The head of a lifting arm is open in front between two upright side plates, and this part closes the lower half. Heights are from the head's underside. The plates are 224 mm apart over their outer faces, and each has M5 threads in that face, 9 mm behind the front edge, at heights of 51 and 313 mm. The next cover begins at 360. A lift link 60 mm square comes out through the front. It pivots 51 mm behind the front edge at a height of 343 and swings from 32.5 degrees below level to 30 above. A finger must not be crushed under it, which takes 25 mm. The links are already in place when the cover goes on. Both faces get 0.08 mm of powder. It carries no load but a hand's push. Forty a year, indoors.

Since the link is there first, the opening has to run out at the top edge, so the cover can be slid up from below. It is one piece of 1.5 mm DC01, laser-cut and folded to a shallow channel, which makes it stiff without a frame.

The channel is 227.6 mm wide outside. That leaves 0.3 mm at each side plate before coating. The flanges are 20 mm deep and take two screws on each side. At 359.4 mm long it leaves a narrow seam to the next cover.

The slot is 68 mm wide, 4 mm clear on each side of the link, and goes down to a height of 240. At its lowest, the link's underside passes the sheet at about 273, so 33 mm stay open, measured upright. But the link slopes at 32.5 degrees there, and square to it the gap is 33 × cos 32.5° = 27.8 mm, which clears the finger's 25 mm. A slot that ended at 245 would leave 28 mm upright but only 28 × cos 32.5° = 23.6 mm square to the link, and miss by 1.4.

The model, in CadQuery:

```python
"""Lower front cover. x runs down from a height of 360 on the head, z inward from the cover's outer face."""

import cadquery as cq

HEAD_IN = 102
SIDE_T = 10
HEAD_OUT = HEAD_IN + SIDE_T
COVER_T, COVER_LAP, COVER_SCREW_IN, COVER_SEAM, LINK_SLOT = 1.5, 20, 12, 360, (68, 240, 535)  # the slot's width, and the heights of its ends
COVER_PLAY = 0.3  # on each side of a cover, before both faces get 0.08 of powder
COVER_W = 2 * (HEAD_OUT + COVER_PLAY + COVER_T)
CLEAR = {3: 3.4, 4: 4.5, 5: 5.5, 6: 6.6, 8: 9, 10: 11, 12: 13.5, 16: 17.5}
LOW = (True, True, False)


def channel(length, width, height, t):
    """A sheet folded to a U along x, inside radius one thickness, its web on the XY plane."""
    outside = cq.Workplane("XY").box(length, width, height, centered=LOW).faces("<Z").edges("|X").fillet(2 * t)
    inside = (
        cq.Workplane("XY", origin=(0, 0, t))
        .box(length, width - 2 * t, height - t, centered=LOW)
        .faces("<Z").edges("|X").fillet(t)
    )
    return outside.cut(inside)


screws = (47, 309)
length = COVER_SEAM
cover = channel(length - 0.6, COVER_W, COVER_LAP, COVER_T).translate((length / 2, 0, 0))

screw_holes = (
    cq.Workplane("XZ", origin=(0, 0, COVER_SCREW_IN))
    .pushPoints([(s, 0) for s in screws])
    .circle(CLEAR[5] / 2)
    .extrude(COVER_W, both=True)
)

# the links pass
width, low, high = LINK_SLOT
link_slot = (
    cq.Workplane("XY", origin=(COVER_SEAM - (low + high) / 2, 0, 0))
    .box(high - low, width, COVER_T, centered=LOW)
    .edges("|Z").fillet(6)
)

result = cover.cut(screw_holes).cut(link_slot)
```
